- Floor of a small computer's case, lying flat on a base plate.
- Datum: middle of its underside; x along the case, z up.
- Four M2.5 spacers at x = ±43, y = −23 and 35, stand on it. Their studs pass through into the base plate and clamp this part.
- The spacers carry a 100 × 80 mm circuit board, underside 6 mm above the floor. The board's sockets begin at z = 9.1 and overhang its front edge.
- A folded lid comes down over it, 84 mm between its long walls and 110 mm between its ends. Four 2.2 mm tapping screws hold it, at x = −39 and 43 on both long sides, z = 5.2.
- Load: the lid being lifted and pressed by hand.
- 1,500 a year, indoor use.

The lid's screws come in from the sides, so the floor needs upright edges to hold them. A shallow U does this in one piece: laser cut from 1.5 mm 5052 and bent twice.

It is 84 mm wide outside, so the lid's walls lie against it, and 96 mm long, well short of the lid's ends. Inside it is 81 mm, which leaves 0.5 mm on each side of the board. The lips are 8 mm high: enough to surround a screw at z = 5.2, and 1.1 mm below the overhanging sockets.

The screws' pilot holes are 1.7 mm and are drilled after bending, so that their height doesn't depend on the bend. The spacers' holes are 2.9 mm. Since those studs already clamp the tray to the plate, it needs no screws of its own.

The model, in build123d:

```python
"""Computer tray."""

from build123d import *

SHEET, BEND_R = 2, 2
M25_CLEAR = 2.9
TAPPING_PILOT = 1.7
CASE_W = 86
CASE_T = 1
TRAY_T = 1.5
TRAY_LIP = 8
CARRIER_L = 100
CARRIER_HOLES = [(x, y) for x in (-43, 43) for y in (-23, 35)]  # Jetson Nano developer kit, 86 x 58
CASE_SCREW_X, CASE_SCREW_Z = (-39, 43), 5.2
CUT = Mode.SUBTRACT


def rods(points, d, z0, z1, plane=Plane.XY, mode=Mode.ADD, taper=0):
    """Round bosses or holes in the open part, from z0 to z1 over a plane."""
    with BuildSketch(plane.offset(z0), mode=Mode.PRIVATE) as section:
        with Locations(*points):
            Circle(d / 2)
    extrude(section.sketch, amount=z1 - z0, taper=taper, mode=mode)


def channel(floor, inner, tip, plane, t=SHEET, r=BEND_R):
    """The section of a bent U: the floor's outside at x = floor, its legs 2 x inner apart and reaching to x = tip."""
    way = 1 if tip > floor else -1
    with BuildSketch(plane, mode=Mode.PRIVATE) as section:
        for start, half, radius, mode in ((floor, inner + t, r + t, Mode.ADD), (floor + way * t, inner, r, CUT)):
            with Locations((start + way * 100, 0)):
                RectangleRounded(200, 2 * half, radius, mode=mode)
        with Locations((tip + way * 150, 0)):
            Rectangle(300, 300, mode=CUT)
    return section.sketch


SIDE = Plane.XZ  # x along the case, the sketch's y up; its normal points to the part's -y
UPRIGHT = Plane((0, 0, 0), x_dir=(0, 0, 1), z_dir=(1, 0, 0))  # for a channel that opens up or down

inner = CASE_W / 2 - CASE_T - TRAY_T
with BuildPart() as part:
    extrude(channel(0, inner, TRAY_LIP, UPRIGHT, TRAY_T, TRAY_T), amount=CARRIER_L / 2 - 2, both=True)
    rods(CARRIER_HOLES, M25_CLEAR, 0, TRAY_T, mode=CUT)
    rods([(x, CASE_SCREW_Z) for x in CASE_SCREW_X], TAPPING_PILOT, -50, 50, SIDE, CUT)

result = part.part
```
